- Holds one wheel's motor and gears in a toy robot, and keeps hair out.
- One piece serves both sides, turned half round. X forward on the right and backward on the left, and Y up, from the axle; Z outward from the robot's middle.
- Axle bush: 5 mm, Z 8.5 to 11.5, with a 7 x 0.5 mm flange inboard.
- Gears 16.6 mm across at (0, 0), (0, 10.4) and (10.2, 8.2), within Z 11.8 to 21.3. The last two turn on 1.5 mm steel pins from Z 9.1.
- Motor, 12 x 10 mm, at (8.9, 15.8), face at Z 10: 4 mm pilot, M1.6 holes at X 4.4 and 13.4.
- A cover closes it at Z 21.5.
- 4.4 mm posts with 3.5 mm spigots reach Y 4.5 at X/Z −13.6/18.4, 23/18.4 and 18/6.8.
- Another motor's tail reaches Z 9.2 at (−8.9, 15.8).
- Wheel load at Z 27.5: 25 N upward, 20 N sideways at Y −17.9.
- 200,000 a year; one side action at most.

This one piece locates the motor, both pins and the axle's inner bush, so most of the gears' spacing comes from one mould. It is a closed ABS tub with 1.3 mm walls and a 1.5 mm floor, open toward the wheel so that all gears drop in from one side. ABS shrinks little and evenly, which suits fixed gear centres.

The floor's back is at Z 10. It is the motor's mounting face and stays 0.8 mm clear of the other motor's tail. Two ribs, 0.1 mm off the motor's flats, set its angle before the screws go in. The pins are pressed into bosses with closed ends and can't creep out inboard.

The wheel's load arrives outboard, so the two outer lugs take most of it. They are 2.6 mm thick, with 1 mm gussets running 6.8 mm up the wall at X −13.6, and 7.8 mm up to a screw boss at X 23. All three lug holes run vertically, across the mould's opening. They share one direction, so a single slide from below forms them all.

The undersides of all three lugs, and of the web beside the inboard one, lie flat at Y 4.5, where the posts end. The web overlaps the edge of the 4.4 mm post by 0.15 mm, so a web that reached 0.25 mm lower would hold this lug off its seat. The same lug runs on to the rim. With 0.5° of draft below, it would hang 0.13 mm under the seat beside the post at X 23 and overlap that post's edge by 0.23 mm, and each lug would slope 0.04 mm across its own post. The slide from below forms these undersides too, so they need no draft. The lugs' counterbores are 0.6 mm deep for spigots of 0.5 mm, so the lugs bear on the posts and not on the spigots.

The part in build123d (millimetres):

```python
"""Gear case."""

import functools
import math
from build123d import *

seat_play = 0.1
end_play = 0.2
pilot_d, clearance_d, boss_d = 1.5, 2.4, 4.4  # a pilot hole has this size at its bottom, and draft
spigot_d, spigot_h = 3.5, 0.5
module = 0.4
pinion_teeth = 12
wheel_teeth = 40
gear_boss_d = 3.5
middle_angle, motor_angle = -12, 31  # of the middle gear and the motor, seen from the stacked gears
case_back = 10
case_floor = 11.5
case_rim = 21.5
case_room_r, case_wall, thrust_h = 9.1, 1.3, 0.3
case_screws = [(-8.3, -7.2), (18, 17)]
lugs = [(-13.6, 18.4), (23, 18.4), (18, 6.8)]  # X and Z: two close to the wheel, on the lower shell, and one inboard, on the carrier
lug_height = 4.5
lug_t = 2.6
lug_w = 5.8
gusset_t = 1
gusset_h = 9
middle_gear_z = 14.3
pin_d = 1.5
pin_start = 9.1
pin_floor = 0.95
bush_d = 5
bush_length = 3
bush_flange_t = 0.5
bush_boss_d = 7.4
motor_flats = 10
motor_pilot_d = 4
motor_holes = 9
motor_screw_sink = 0.15
press, light_press = 0.04, 0.015  # interference in plastic, the light one for thin pins; the pins' bores end blind, and a rib on the carrier stands 0.4 mm behind the bush
centres = module * (pinion_teeth + wheel_teeth) / 2
stack_at = (0, centres)
middle_at, motor_at = [(centres * math.cos(math.radians(a)), centres * (1 + math.sin(math.radians(a)))) for a in (middle_angle, motor_angle)]
case_corner = (motor_at[0] - 1, motor_at[1] - 3)
motor_screws = [(motor_at[0] + s * motor_holes / 2, motor_at[1]) for s in (-1, 1)]
bush_back = case_floor - bush_length


def peg(at, root, tip, d, draft=0.5):
    """A round post along Z, d across at its tip and wider at its root. Taken away, it is a cored hole."""
    height, plane = abs(tip - root), Plane((*at, root), (1, 0, 0), (0, 0, tip - root))
    if not draft:
        return Solid.make_cylinder(d / 2, height, plane)
    return Solid.make_cone(d / 2 + height * math.tan(math.radians(draft)), d / 2, height, plane)


def ramp(*ends):
    """A block between two rectangles, each given as xs, ys and z."""
    def outline(xs, ys, z):
        (x0, x1), (y0, y1) = sorted(xs), sorted(ys)
        return Wire.make_polygon([(x0, y0, z), (x1, y0, z), (x1, y1, z), (x0, y1, z)])
    return Solid.make_loft([outline(*end) for end in ends], ruled=True)


def rib(xs, ys, root, tip, draft=0.5):
    """A wall along Z that spans xs and ys at its tip and is thicker at its root."""
    more = abs(tip - root) * math.tan(math.radians(draft))
    return ramp((*[(min(span) - more, max(span) + more) for span in (xs, ys)], root), (xs, ys, tip))


def about(middle, size):
    return middle - size / 2, middle + size / 2


def prism(outline, start, end, draft=1):
    """The outline, set at height start, drawn to height end and narrowing on the way."""
    with BuildPart() as part:
        extrude(Pos(0, 0, start) * outline, abs(end - start), dir=(0, 0, end - start), taper=draft)
    return part.part


def spigot_seat(at, face, through):
    """The hole for a screw, counterbored for the spigot under it."""
    way = math.copysign(1, through - face)
    return [peg(at, face, through, clearance_d, 0), peg(at, face, face + way * (spigot_h + 0.1), spigot_d + 2 * seat_play, 3)]


def lead_in(at, face, way, d, size=0.2):
    """The chamfer at the mouth of a bore that runs from that face along way."""
    return peg(at, face, face + way * size, d, 45)


def case_outline(more):
    """The room round the gears and the motor's screws."""
    with BuildSketch() as sketch:
        Polygon((0, 0), middle_at, case_corner, stack_at, align=None)
        offset(amount=case_room_r + more)
    return sketch.sketch


def lug_holes():
    """Cored by a slide from below."""
    return [Plane((u, lug_height, z), (1, 0, 0), (0, 1, 0)) * hole for u, z in lugs for hole in spigot_seat((0, 0), 0, lug_t + 0.1)]


@functools.cache
def make_gear_case():
    (near_x, near_z), (far_x, far_z), (back_x, back_z) = lugs
    lug_ys = (lug_height - 0.3, lug_height + lug_t)  # lugs and web start low, and are cut off flat
    cheek = back_x - lug_w / 2 + 0.3
    with BuildPart() as case:
        add(rib((near_x - lug_w / 2, 0), lug_ys, case_rim, near_z - lug_w / 2))
        add(rib((back_x, far_x + lug_w / 2), lug_ys, case_rim, far_z - lug_w / 2))
        add(rib(about(back_x, lug_w), lug_ys, case_rim, back_z - lug_w / 2))
        add(ramp((about(cheek, gusset_t + 0.2), (lug_height - 0.3, lug_ys[1] + gusset_h / 2), case_back), (about(cheek, gusset_t), (lug_height - 0.2, lug_ys[1] + 0.2), back_z - lug_w / 2)))
        add(Solid.make_box(50, 1, 30, Plane((-20, lug_height - 1, 0))), mode=Mode.SUBTRACT)  # flat on the posts; the slide from below forms these undersides
        add(prism(case_outline(case_wall), case_rim, case_back, 0.7))
        add([peg(at, case_rim, case_back, boss_d) for at in case_screws])
        with BuildSketch(Plane.XY.offset(case_rim)):  # gussets, beside the screws' heads
            for tip, root in ((near_x - lug_w / 2, -case_room_r + 1.5), (far_x + lug_w / 2, case_screws[1][0])):
                corners = [(tip, lug_ys[1]), (root, lug_ys[1]), (root, lug_ys[1] + gusset_h)]
                Polygon(*(corners if tip < root else corners[::-1]), align=None)
        extrude(amount=-gusset_t)
        add(prism(case_outline(0), case_rim, case_floor, 0.7), mode=Mode.SUBTRACT)
        add([peg(at, case_rim, case_rim + spigot_h, spigot_d, 3) for at in case_screws])
        for way in (1, -1):  # clock the motor by its flats
            near = motor_at[1] + way * (motor_flats / 2 + seat_play)
            add(rib(about(motor_at[0], 6), (near, near + way * 1.1), case_back, case_back - 3))
        add(peg((0, 0), case_back, bush_back + bush_flange_t, bush_boss_d))
        add(peg((0, 0), 0, case_rim, bush_d - press, 0), mode=Mode.SUBTRACT)
        add(lead_in((0, 0), bush_back + bush_flange_t, 1, bush_d - press, 0.3), mode=Mode.SUBTRACT)
        for at, mouth in ((stack_at, case_floor + thrust_h), (middle_at, middle_gear_z - end_play)):
            add(peg(at, case_floor, mouth, gear_boss_d))
            add(peg(at, case_back, pin_start - pin_floor, gear_boss_d))
            add([peg(at, pin_start, mouth, pin_d - light_press, 0), lead_in(at, mouth, -1, pin_d - light_press)], mode=Mode.SUBTRACT)
        add(peg(motor_at, case_back, case_floor, motor_pilot_d + seat_play, 0), mode=Mode.SUBTRACT)
        for at in motor_screws:
            add([peg(at, case_back, case_floor, 1.7, 0), lead_in(at, case_floor, -1, 1.7, 0.8 + motor_screw_sink)], mode=Mode.SUBTRACT)
        for at in case_screws:
            add([peg(at, case_rim + 1, case_rim - 5.5, pilot_d), peg(at, case_back, case_rim - 6.7, 2)], mode=Mode.SUBTRACT)
        add(lug_holes(), mode=Mode.SUBTRACT)
    return case.part


result = make_gear_case()
```
